This housing holds the elbow drive of a humanoid's arm and hangs from a turning disc above. Measure from the middle of the elbow axis. The disc's underside is 61.5 mm up and 87 across, with M4 threads 37 mm to each side along the elbow axis and 8 mm to front and back, and 3 mm dowels at 37 on the axis. The drive is 64 across and 57 long with its plug; its mounting face is 24.5 mm to one side, with a 48 mm nose, four M3 threads on a 57 circle and the output beyond. The forearm's plates turn 33 mm to each side, and their rounded heads reach 25 mm from the axis. Between them the forearm carries a second drive, 64 across, which swings with it from straight down to 115° forward; its plug and cable pass 38.6 mm from the elbow axis. A 3.5 mm cable with a plug of 7.4 × 5.4 comes down the disc's centre and must reach the back of the drive. Peak load is 30 N m about the elbow or the upper arm. Quantity: 300 a year.

I mill a drum with a neck and a flange from one block of 6061. The drum is 76 mm across with a 65 mm bore, which leaves a 5.5 mm wall. It is 62 mm long, 2 mm short of the forearm's plates on each side.

The drive slides in from the open end against a wall 6.5 mm thick. Its M3 heads are sunk flush in the outer face, because a plate turns just beyond.

The flange is 83 × 30 mm and 7 thick. With 30 N m about the elbow it heels over its edge, and each far M4 takes about 0.6 kN. Two dowels set it and take the twist.

For the cable, an 11 mm hole comes down the neck and meets a slot 13 mm wide that opens toward the back of the drive, so the plug gets round the corner. The drum is milled from both ends; the flange's holes are drilled in a jig.

CAD program (build123d, mm):

```python
"""Elbow housing."""

import math
from collections import namedtuple
from build123d import *

UPPER_ARM = 240


def outline(corners):
    """A face through the corners (u, v) or (u, v, radius)."""
    points, ends, edges = [Vector(*c[:2]) for c in corners], [], []
    for k, (corner, p) in enumerate(zip(corners, points)):
        a, b = (points[k - 1] - p).normalized(), (points[(k + 1) % len(points)] - p).normalized()
        r, half = corner[2] if len(corner) > 2 else 0, math.radians(a.get_angle(b)) / 2
        ends.append((p + a * (r / math.tan(half)), p + (a + b).normalized() * (r / math.sin(half) - r), p + b * (r / math.tan(half))))
    for (start, middle, end), following in zip(ends, ends[1:] + ends[:1]):
        edges += [Edge.make_three_point_arc(start, middle, end)] if (end - start).length > 1e-6 else []
        edges += [Edge.make_line(end, following[0])] if (following[0] - end).length > 1e-6 else []
    return Face(Wire(edges))


def belt(circles):
    """A face drawn tight, anticlockwise, round the circles (u, v, radius); a negative radius is a hollow, and 0 a corner."""
    runs, edges = [], []
    for (x0, y0, r0), (x1, y1, r1) in zip(circles, circles[1:] + circles[:1]):
        a = math.atan2(y1 - y0, x1 - x0) - math.acos((r0 - r1) / math.hypot(x1 - x0, y1 - y0))
        runs.append((a, Vector(x0 + r0 * math.cos(a), y0 + r0 * math.sin(a)), Vector(x1 + r1 * math.cos(a), y1 + r1 * math.sin(a))))
    for k, (x, y, r) in enumerate(circles):
        (before, _, arrive), (after, leave, reach) = runs[k - 1], runs[k]
        middle = before + (after - before) % math.tau / 2 if r > 0 else before - (before - after) % math.tau / 2
        edges += [Edge.make_three_point_arc(arrive, (x + r * math.cos(middle), y + r * math.sin(middle)), leave)] if (leave - arrive).length > 1e-6 else []
        edges.append(Edge.make_line(leave, reach))
    return Face(Wire(edges))


def slot(a, b, width):
    return belt([(*a, width / 2), (*b, width / 2 + 1e-4)])


def oblong(u0, u1, v0, v1, r=0):
    return outline([(u0, v0, r), (u1, v0, r), (u1, v1, r), (u0, v1, r)])


def polar(r, angle):
    return r * math.cos(math.radians(angle)), r * math.sin(math.radians(angle))


def pattern(circle, count, start=0):
    return [polar(circle / 2, start + 360 * k / count) for k in range(count)]


def corners(u, v):
    return [(u, v), (-u, v), (-u, -v), (u, -v)]


def point(axis, spot, level):
    """Sketches across x are drawn in (y, z), across y in (x, z) and across z in (x, y)."""
    return Vector(*{"x": (level, *spot), "y": (spot[0], level, spot[1]), "z": (*spot, level)}[axis])


def prism(axis, sketch, start, end):
    plane = {"x": Plane.YZ.offset(start), "y": Plane.XZ.offset(-start), "z": Plane.XY.offset(start)}[axis]
    return Solid.extrude(sketch.moved(plane.location), point(axis, (0, 0), end - start))


def pad(axis, sketch, start, end):
    add(prism(axis, sketch, start, end))


def pocket(axis, sketch, start, end):
    add(prism(axis, sketch, start, end), mode=Mode.SUBTRACT)


def rounds(axis, spots, d, start, end):
    return [Solid.make_cylinder(d / 2, abs(end - start), Plane(point(axis, spot, start), z_dir=point(axis, (0, 0), end - start))) for spot in spots]


def holes(axis, spots, d, start, end):
    add(rounds(axis, spots, d, start, end), mode=Mode.SUBTRACT)


CLEAR = {2: 2.4, 2.5: 2.9, 3: 3.4, 4: 4.5, 5: 5.5, 6: 6.6, 8: 9}            # clearance holes
COUNTERBORE = {2: 4.6, 2.5: 5, 3: 6, 4: 7.5, 5: 9.5, 6: 11, 8: 14}
LEAD_IN = 0.4
TIGHT = 0.02                    # a dowel's hole is reamed this much under in one piece and over in the other


def cones(axis, spots, d0, d1, start, end):
    return [Solid.make_cone(d0 / 2, d1 / 2, abs(end - start), Plane(point(axis, spot, start), z_dir=point(axis, (0, 0), end - start))) for spot in spots]


def screw_holes(axis, spots, m, face, head, through):
    """Clearance holes from the face, counterbored down to where the head bears, or countersunk if that is None."""
    holes(axis, spots, CLEAR[m], face, through)
    if head is None:
        add(cones(axis, spots, 2.24 * m, CLEAR[m], face, face + math.copysign(1.12 * m - CLEAR[m] / 2, through - face)), mode=Mode.SUBTRACT)
    elif head != face:
        holes(axis, spots, COUNTERBORE[m], face, head)


def seat(axis, spot, d, face, floor, stock=0):
    """A bore with a lead-in at its mouth. stock: what grinding takes out."""
    holes(axis, [spot], d - stock, face, floor)
    add(cones(axis, [spot], d + 2 * LEAD_IN, d - stock, face, face + math.copysign(LEAD_IN + stock / 2, floor - face)), mode=Mode.SUBTRACT)


Unit = namedtuple("Unit", "d rear bore nose bearing mount output pilot air_gap hub board gear stator brake")
ARM = Unit(64, 64, 50, 48, (30, 41, 5), (57, 3, 4), (22, 3, 6), 16, 31, 22, 50, 7, 16, 0)
OUT = 8.5
TUBE_BORE = 10


def mount_spots(u):
    return pattern(u.mount[0], u.mount[2], 180 / u.mount[2])


def mounting(u, axis, spot, face, far, head):
    """In a bracket: the seat of a unit's nose and its screw holes, from the face that the unit bears on; the heads sit at head."""
    seat(axis, spot, u.nose, face, far)
    screw_holes(axis, [(spot[0] + a, spot[1] + b) for a, b in mount_spots(u)], u.mount[1], far, head, face)


ARM_FACE = 33
TWIST_Z = -169.5
DISC = 9
ELBOW_TOP, ELBOW_HALF, ELBOW_D = UPPER_ARM + TWIST_Z - DISC, 31, 76
ELBOW_SCREWS = corners(37, 8)
ELBOW_DOWELS = [(37, 0), (-37, 0)]
DISC_DOWEL = 3

face = ARM_FACE - OUT
with BuildPart() as part:
    pad("x", belt([(0, 0, ELBOW_D / 2), (27, 46.5, -12), (15, ELBOW_TOP, 0), (-15, ELBOW_TOP, 0), (-27, 46.5, -12)]), -ELBOW_HALF, ELBOW_HALF)
    pad("x", oblong(-15, 15, ELBOW_TOP - 7, ELBOW_TOP), -41.5, 41.5)
    holes("x", [(0, 0)], ARM.d + 1, -ELBOW_HALF, face)
    mounting(ARM, "x", (0, 0), face, ELBOW_HALF, face + 3.5)
    holes("z", ELBOW_SCREWS, CLEAR[4], ELBOW_TOP - 7, ELBOW_TOP)
    holes("z", ELBOW_DOWELS, DISC_DOWEL + TIGHT, ELBOW_TOP - 7, ELBOW_TOP)
    holes("z", [(0, 0)], TUBE_BORE + 1, ELBOW_TOP, 0)
    pocket("x", slot((0, 47), (0, 43), 13), -ELBOW_HALF, 0)     # the cable turns toward the back of the drive, and down behind it
    pocket("x", oblong(-6.5, 6.5, 20, 43), -ELBOW_HALF, -19)

result = part.part
```
